Behind the impeller of a rescue buoy's water-jet pump sits the housing that surrounds it, straightens the flow and forms the jet. Distances run aft from the joint with the intake duct.
- Duct: socket 59.8 mm, 2.2 deep; six holes for 2.9 mm tapping screws on a 67 mm circle, one of them on the pocket's width line.
- Impeller: tips 55.6 mm across at 12, 55.4 at 25; radial gap 0.4. Hub 17 mm.
- Shaft: its knurled bush, 10.08 mm outside and 12 long, has its front at 44 and must be held on the axis.
- 12 l/s of sea water must leave at 9 to 10 m/s.
- Nothing over 12 mm thick may reach the impeller from behind.
- Room: pocket floor 35 mm from the axis, buoy's end at 107, a cover's notch 48.6 mm across at 95.5 to 98.5.
- 4,000 a year.

Bore, stator and outlet are one moulding in glass-filled nylon, so the bush's seat and the impeller's bore are in the same piece and stay in line.

The bore opens toward the duct by 0.6 degrees, enough to draw the core, and keeps the 0.4 mm gap along the tapered tips. Behind it the passage narrows to 42 mm. Less the vanes that leaves about 1,230 mm², so 12 l/s leaves at 9.8 m/s. With a 2.2 mm wall the outside is at most 47.3 mm across where it passes the notch, and clears it by 0.6.

Seven straight vanes, 1.4 mm thick in front, take out the swirl, carry the 17 mm hub and run on to the outlet. No round probe over 11 mm passes between them there.

The bush's seat is cored small and reamed to 10 mm, which grips the bush by 0.08.

A spigot 59.4 mm across centres the joint. Screw ears at 0 and 60 degrees reach 32.7 mm toward the floor; one pointing straight at it would reach 37 and foul.

The model, in FreeCAD:

```python
"""Nozzle. Impeller bore, stator and outlet in one; the vanes run to the outlet and keep fingers out.

z runs forward along the shaft from the buoy's end, so the joint with the duct is at z = 107; x runs across the pocket, and y toward its floor.
"""

import math
import FreeCAD as App
import Part
from FreeCAD import Vector

FINE_DRAFT = 0.6
SHUT_OFF = 3
ROOT = 1.3
EDGE_BREAK = 0.4
JOINT_Z = 107
JOINT_CIRCLE = 67
JOINT_SCREWS = 6
JOINT_BOSS = 7
SPIGOT = 59.4
SPIGOT_LENGTH = 2
BORE, OUTLET, NOZZLE_END, NOZZLE_WALL, NOZZLE_FLANGE = 56, 42, 2, 2.2, 3
THROAT_Z = 74  # the bore starts to converge here
HUB, STATOR_Z, CONE_FROM, CONE_TO = 17, 63, 43, 23
VANES, VANE = 7, 1.4
BUSH = 10
BUSH_LENGTH = 12
CORED_SEAT = (BUSH - 0.2, BUSH - 0.5)  # at its mouth and at its shoulder, before reaming

ORIGIN, AXIS = Vector(0, 0, 0), Vector(0, 0, 1)


def slope(degrees):
    return math.tan(math.radians(degrees))


def outline(*points):
    """An open line through points of (radius, z)."""
    return Part.makePolygon([Vector(r, 0, z) for r, z in points])


def revolved(*lines):
    """The solid inside a closed outline, revolved about z."""
    return Part.Face(Part.Wire(list(lines))).revolve(ORIGIN, AXIS, 360)


def joint_screws():
    angles = [2 * math.pi * i / JOINT_SCREWS for i in range(JOINT_SCREWS)]
    return [Vector(JOINT_CIRCLE / 2 * math.cos(a), JOINT_CIRCLE / 2 * math.sin(a), 0) for a in angles]


def bore_at(z):
    """Radius of the impeller's bore, which opens toward the duct by its draft."""
    return BORE / 2 + (z - THROAT_Z) * slope(FINE_DRAFT)


def converging(wall):
    """The water's way from the throat to the outlet; with wall, the body round it."""
    throat, outlet, third = BORE / 2 + wall, OUTLET / 2 + wall, (THROAT_Z - NOZZLE_END) / 3
    curve = Part.BezierCurve()
    curve.setPoles([Vector(throat, 0, THROAT_Z), Vector(throat - 0.3, 0, THROAT_Z - third),
                    Vector(outlet + 0.5, 0, NOZZLE_END + third), Vector(outlet, 0, NOZZLE_END)])
    return curve.toShape()


CONE_RADIUS = HUB / 2 + (STATOR_Z - CONE_FROM) * slope(FINE_DRAFT)


def nozzle_eye():
    """The room round and behind the stator's cone, inside the vanes; the mould's halves shut on its side."""
    front, end = CONE_RADIUS + ROOT + EDGE_BREAK, NOZZLE_END - 1
    return Part.makeCone(front + (CONE_FROM - end) * slope(SHUT_OFF), front, CONE_FROM - end, Vector(0, 0, end))


def vane_outline(z):
    """A vane's section at z, which grows toward the outlet by its draft."""
    grown = (STATOR_Z - z) * slope(FINE_DRAFT)
    inner, outer, side = HUB / 2 - 1.5 - grown, BORE / 2 + 1.5 + grown, VANE / 2 + grown
    return Part.makePolygon([Vector(inner, -side, z), Vector(outer, -side, z), Vector(outer, side, z),
                             Vector(inner, side, z), Vector(inner, -side, z)])


def vane_roots(shape, nearest, farthest):
    """The long edges at the vanes' sides, between two distances from the axis."""
    edges = []
    for edge in shape.Edges:
        if edge.Length <= STATOR_Z - CONE_FROM:
            continue
        centre = edge.CenterOfMass
        # the wall's seam lies at y = 0, clear of the vanes
        if (CONE_TO < centre.z < CONE_FROM and abs(centre.y) > 0.01
                and nearest < math.hypot(centre.x, centre.y) < farthest):
            edges.append(edge)
    return edges


cored = False

screws, top, shoulder = joint_screws(), JOINT_Z + SPIGOT_LENGTH, STATOR_Z - BUSH_LENGTH
mouth, seat = CORED_SEAT if cored else (BUSH, BUSH)

# vanes, ending halfway into the wall
middle = NOZZLE_WALL / 2
core = revolved(converging(middle),
                outline((OUTLET / 2 + middle, NOZZLE_END), (0, NOZZLE_END), (0, THROAT_Z), (BORE / 2 + middle, THROAT_Z)))
vane = Part.makeLoft([vane_outline(STATOR_Z), vane_outline(NOZZLE_END)], True, True)
vanes = [vane.rotated(ORIGIN, AXIS, 90 + i * 360 / VANES).common(core) for i in range(VANES)]

# hub, turned so that its seam is inside the first vane
hub = Part.makeCone(HUB / 2 + (STATOR_Z - NOZZLE_END) * slope(FINE_DRAFT), HUB / 2,
                    STATOR_Z - NOZZLE_END, Vector(0, 0, NOZZLE_END)).rotated(ORIGIN, AXIS, 90)
nozzle = hub.fuse(vanes).removeSplitter()
nozzle = nozzle.makeFillet(ROOT, vane_roots(nozzle, 0, HUB))

# wall and spigot
wall = revolved(
    converging(0),
    outline((OUTLET / 2, NOZZLE_END), (OUTLET / 2 + NOZZLE_WALL, NOZZLE_END)),
    converging(NOZZLE_WALL),
    outline((BORE / 2 + NOZZLE_WALL, THROAT_Z), (bore_at(JOINT_Z) + NOZZLE_WALL, JOINT_Z), (SPIGOT / 2, JOINT_Z),
            (SPIGOT / 2, top - 0.3), (SPIGOT / 2 - 0.3, top), (bore_at(top), top), (BORE / 2, THROAT_Z)))
nozzle = nozzle.fuse(wall).removeSplitter()
nozzle = nozzle.makeFillet(ROOT, vane_roots(nozzle, HUB, BORE))

# the stator's cone and the bush's seat
nozzle = nozzle.cut(nozzle_eye())
nozzle = nozzle.fuse(Part.makeCone(3, CONE_RADIUS, CONE_FROM - CONE_TO, Vector(0, 0, CONE_TO)))
nozzle = nozzle.cut(revolved(outline(
    (0, STATOR_Z), (mouth / 2 + 0.4, STATOR_Z), (mouth / 2, STATOR_Z - 0.4), (seat / 2, shoulder),
    (CORED_SEAT[1] / 2 - 0.1, shoulder), (CORED_SEAT[1] / 2 - 0.2, CONE_FROM),
    (1.5, CONE_TO + 6), (1.4, CONE_TO), (0, CONE_TO), (0, STATOR_Z))))

# flange with its screw bosses
base = Vector(0, 0, JOINT_Z - NOZZLE_FLANGE)
flange = Part.makeCylinder(SPIGOT / 2 + 2, NOZZLE_FLANGE, base)
flange = flange.fuse([Part.makeCylinder(JOINT_BOSS / 2 + 0.2, NOZZLE_FLANGE, base + screw) for screw in screws]).removeSplitter()
flange = flange.cut([Part.makeCylinder(1.6, NOZZLE_FLANGE, base + screw) for screw in screws])
flange = flange.cut(Part.makeCylinder(SPIGOT / 2, NOZZLE_FLANGE, base))

result = nozzle.fuse(flange).removeSplitter()
Part.show(result)
```
